Close the front of a benchtop pipetting robot with a frame for door, screen and trim; 300 a year. In mm, (x; z) runs from the middle and the bench. Room: x ±429, to z 781.5.

Fix to the hood from behind, M4, at (±414; 240, 470, 700) and (0, ±300; 774), and to the base plate from the front, M4, at (±240, ±380; 122). The door closes 2 mm ahead. Its hinges, 70 wide at (0, ±337; 454), reach through to M4 holes ±26 beside, z 488, and take 170 N together. Keep x ±394, z 140 to 451 open for struts, drawers and hands.

The 247 x 185 screen centres on (251.5; 613.5), M4 at (108, 395; 541, 676). Leave a view beside it. Catch magnets: 8 mm, (±310; 123.5). Fingers reach in within x ±194 to z 128, above a 408 wide recess ending at z 117. Strip lead: 7 mm, (392; 478).

Hinges, screen and hood all have to line up across the whole front, so one flat sheet holds them: 856 x 669 mm of 6 mm aluminium 6061-T6. It is laser-cut, then drilled, tapped and black anodised.

At 6 mm the sheet gives an M4 thread one and a half diameters. Screen, hinges and hood can therefore be screwed on from behind without nuts, and their screw heads stay off the front face. The four screws into the base plate must come from the front. They are countersunk, because a 2.2 mm button head would touch the door, 2 mm away.

The doorway is 800 x 319 mm, which clears the struts by 6 mm a side. Three notches, 72 mm wide, open into its top edge for the 70 mm hinges. A 460 x 207 mm window gives the view.

The bottom edge is cut out in two steps, 412 mm wide for the recess and 392 mm for the fingers. That leaves a strip only 5 mm high under the doorway, away from the hinges' load.

The model, in CadQuery:

```python
"""Front frame, lying on its back: the brief's z runs along Y, and the front face is on top, at Z = 6."""

import cadquery as cq

HALF = 430
TOP = 792
INNER = HALF - 2  # half width of what lies between the walls
DECK, PLATE_T = 126, 8
UNDER = DECK - PLATE_T
FRAME_Y = 10
FRAME_BACK = 16
WINDOW, SCREEN, DOORWAY = (-395, 65, 505, 712), (128, 375, 521, 706), (-400, 400, 133, 452)
STRIP_L = 800
STRIP_Z = 478
STRIP_LEAD = (STRIP_L / 2 - 8, STRIP_Z)
RECESS_HALF = 200
GRIP_TOP = 128
FRAME_SCREWS = [(s * 414, z) for s in (-1, 1) for z in (240, 470, 700)] + [(x, 774) for x in (-300, 0, 300)]
SILL_SCREWS = [(x, DECK - PLATE_T / 2) for x in (-380, -240, 240, 380)]
PIVOT, HINGE_X, HINGE_W = (4, 454), (-337, 0, 337), 70
JAMB_HOLES = [(-26, 34), (26, 34)]
CATCHES = [(-310, 123.5), (310, 123.5)]

JAMB_SCREWS = [(x + u, PIVOT[1] + v) for x in HINGE_X for u, v in JAMB_HOLES]
SCREEN_SCREWS = [(x, z) for x in (SCREEN[0] - 20, SCREEN[1] + 20) for z in (SCREEN[2] + 20, SCREEN[3] - 30)]

thick = FRAME_BACK - FRAME_Y


def rect(a0, a1, b0, b1, r, grow=0):
    w, h = a1 - a0 + 2 * grow, b1 - b0 + 2 * grow
    return (
        cq.Workplane("XY")
        .center((a0 + a1) / 2, (b0 + b1) / 2)
        .rect(w, h)
        .extrude(thick)
        .edges("|Z")
        .fillet(r)
    )


frame = (
    rect(-INNER, INNER, 112, TOP - 11, 2)
    .cut(rect(*WINDOW, 3))
    .cut(rect(*SCREEN, 3, 1))
    .cut(rect(*DOORWAY, 3))
    .cut(rect(-RECESS_HALF - 6, RECESS_HALF + 6, 100, UNDER, 3))
    .cut(rect(4 - RECESS_HALF, RECESS_HALF - 4, 100, GRIP_TOP, 3))
)
for x in HINGE_X:
    half = HINGE_W / 2 + 1
    frame = frame.cut(rect(x - half, x + half, PIVOT[1] - 7, PIVOT[1] + 5, 1))

result = (
    frame.faces(">Z")
    .workplane(origin=(0, 0, thick))
    .pushPoints(FRAME_SCREWS + JAMB_SCREWS + SCREEN_SCREWS)
    .hole(4)
    .pushPoints([STRIP_LEAD])
    .hole(8)
    .pushPoints(CATCHES)
    .hole(8.1)
    .pushPoints(SILL_SCREWS)
    .cskHole(4.5, 9, 90)  # ISO 10642 M4
)
```
